In the vacuum valve of a plasma cleaner, the poppet carries an O-ring of 26 x 2.5 mm that must leave the seat with it at every lift, and this part keeps the ring in place. The poppet's underside has a recess 31 mm across and 2 mm deep with an M4 thread at its centre; when the valve shuts, the poppet's rim comes down flat on a seat whose port is 24 mm wide, and nothing but the O-ring may touch the seat inside that rim. It works in vacuum with used oxygen passing, and 150 are needed a year.

A ring that lies loose in an open recess could stick to the seat and stay behind. This disc turns the recess into a half dovetail. It is a simple turned part in 316L, which stands the oxygen without a coating.

At the recess's floor the disc is 23.2 mm across, and from there it widens at 45 degrees to 26.6 mm. The groove is thus (31 - 23.2) / 2 = 3.9 mm wide at its root and (31 - 26.6) / 2 = 2.2 mm at its mouth. The 2.5 mm cord cannot drop through, and still stands 0.5 mm proud of the poppet to seal.

The rim reaches over the seat, because 26.6 mm is more than the 24 mm port. The disc is therefore 1.9 mm thick in a 2 mm recess, and stays 0.1 mm clear when the poppet is down. A 4.3 mm hole takes one M4 screw, whose head hangs freely in the port.

CAD program (CadQuery, mm):

```python
"""Seal retainer, drawn upside down: z = 0 lies on the recess's floor, and z points out of the poppet, down toward the seat."""

import cadquery as cq

CLOSE_HOLE = {3: 3.2, 4: 4.3}
RETAINER_ROOT, RETAINER_CONE, RETAINER_T = 23.2, 1.7, 1.9  # at 45 degrees: the groove's mouth is 2.2 for a cord of 2.5

bore, root, rim = CLOSE_HOLE[4] / 2, RETAINER_ROOT / 2, RETAINER_ROOT / 2 + RETAINER_CONE
disc = (
    cq.Workplane("XZ")
    .polyline([(bore, 0), (root, 0), (rim, RETAINER_CONE), (rim, RETAINER_T), (bore, RETAINER_T)])
    .close()
    .revolve(360, (0, 0, 0), (0, 1, 0))
)

result = disc
```
